Under the hoist's frame sits a collar that holds the rope's exit bush and the top of a coiled cable.

Datum: the frame's flat underside, on the axis of its 74 mm bore; x runs along the drum.
- Frame: four M6 threads, 12 mm deep, on a 92 mm circle at 45° to x.
- Exit bush: a round-ended oval, 78 × 26 mm and 20 mm high. Its centre is at x = −13.5 mm and its underside 45 mm below the datum. It goes in from above and must be locked. It has a 6.1 mm dimple in its −y flank at x = 0, 35 mm below the datum.
- Rope: 5 mm thick, leaving downward anywhere from x = 0 to −27 mm.
- Cable clip: one M4 screw from below, at y = 38 mm. The coil is 105 mm across.

The rope pushes sideways with up to 95 N. The collar comes off whenever the rope is renewed. We build 200 a year.

This is a round block with an oval pocket, so I turn it from a sawn slug of 6061 and mill the rest. Bare 6061 does not rust at the open rope exit.

A spigot of 73.75 mm, 4 mm high, centres it in the frame's bore. Below it the collar is 50 mm high: 45 mm down to the bush's seat and a 5 mm floor. The pocket is 0.2 mm larger than the bush. Through the floor goes a 56 × 20 mm mouth, which leaves 12 mm beside the rope at either end of its walk.

The outside is 113 mm, so it covers the coil and still leaves 3.9 mm at the pocket's far end. Counterbores 20 mm deep let M6 × 40 screws reach 10 mm into the frame.

An M6 set screw enters the bush's dimple from the side. Only the inner 18 mm of its hole is threaded; the outer part is clearance, so the screw runs in quickly.

One screw sits at 55° on the 92 mm circle, not at 45°, so that the collar goes back only one way after a rope change. With all four on a square it would also fit a quarter or half turn round, and its exit is off the centre. Half a turn round, it would hold the rope up to 27 mm from where it should leave, which drags the rope against its grooves and wears it. Now two screws miss their threads by 8 mm in any wrong position. I ask the frame's designer to move that one M6 thread to match, to x = 26.4 mm, y = 37.7 mm; the other three stay.

CAD program (CadQuery, mm):

```python
"""Collar."""

import math
import cadquery as cq

PITCH = {3: 0.5, 4: 0.7, 5: 0.8, 6: 1.0, 8: 1.25, 10: 1.5, 12: 1.75, 16: 2.0}
CLEAR = {3: 3.4, 4: 4.5, 5: 5.5, 6: 6.6, 8: 9, 10: 11, 16: 17}


def sin(a):
    return math.sin(math.radians(a))


def cos(a):
    return math.cos(math.radians(a))


def tan(a):
    return math.tan(math.radians(a))


def polar(r, a):
    return r * cos(a), r * sin(a)


def bolt_circle(d, n, first=0):
    return [polar(d / 2, first + 360 * k / n) for k in range(n)]


BOSS_BORE = 74
COLLAR_SCREWS = [polar(92 / 2, 55), *bolt_circle(92, 4, 45)[1:]]  # the first is off the square, so the collar fits only one way
COLLAR_D = 113
COLLAR_START, COLLAR_END = -50, 4
COLLAR_EDGE = 1
EXIT_WALK, EXIT_Z, EXIT_PLAY = 27, (-45, -25), 0.2
EXIT_BUSH = (78, 26)
EXIT_MOUTH = (56, 20)
ROPE_ROLLER_Z = sum(EXIT_Z) / 2
CLIP_EYE = (11, 0, 8.6)
COIL_R = 49


def exit_oval(size, z, play=0):
    return cq.Workplane("XY", origin=(-EXIT_WALK / 2, 0, z)).slot2D(*(side + play for side in size))


# round body with its spigot
body = (
    cq.Workplane("XY", origin=(0, 0, COLLAR_START))
    .circle(COLLAR_D / 2)
    .extrude(-COLLAR_START)
    .edges("%CIRCLE")
    .chamfer(COLLAR_EDGE)
    .copyWorkplane(cq.Workplane("XY"))
    .circle((BOSS_BORE - 0.25) / 2)
    .extrude(COLLAR_END)
    .faces(">Z")
    .edges()
    .chamfer(COLLAR_EDGE)
)

# rope exit
body = body.cut(exit_oval(EXIT_BUSH, EXIT_Z[0], EXIT_PLAY).extrude(COLLAR_END - EXIT_Z[0]))
body = body.cut(exit_oval(EXIT_MOUTH, COLLAR_START).extrude(EXIT_Z[0] - COLLAR_START))

# screw holes, counterbored from below
bottom = cq.Workplane("XY", origin=(0, 0, COLLAR_START))
body = (
    body.copyWorkplane(bottom)
    .pushPoints(COLLAR_SCREWS)
    .circle(CLEAR[6] / 2)
    .cutBlind(-COLLAR_START)
    .copyWorkplane(bottom)
    .pushPoints(COLLAR_SCREWS)
    .circle(11 / 2)
    .cutBlind(20)
)

# radial lock: clearance hole, then an M6 thread through to the exit
lock_r = CLEAR[6] / 2
COLLAR_LOCK = (
    cq.Workplane("XY", origin=(0, 0, ROPE_ROLLER_Z))
    .polyline([
        (0, -57.5),
        (lock_r, -57.5),
        (lock_r, -31.5),
        (3, -31.5 + (lock_r - 3) * tan(20)),
        (3, -12.5),
        (0, -12.5),
    ])
    .close()
    .revolve(360, (0, 0, 0), (0, 1, 0))
)

# blind M4 thread for the coil clip, with its core drill's point
core_r = (4 - PITCH[4]) / 2
core_depth = 10 + 3 * PITCH[4]
COIL_CLIP = (
    cq.Workplane("XZ", origin=(0, COIL_R - CLIP_EYE[0], COLLAR_START))
    .polyline([
        (0, -1),
        (2, -1),
        (2, 10),
        (core_r, 10),
        (core_r, core_depth),
        (0, core_depth + core_r * tan(20)),
    ])
    .close()
    .revolve(360, (0, 0, 0), (0, 1, 0))
)

result = body.cut(COLLAR_LOCK).cut(COIL_CLIP)
```
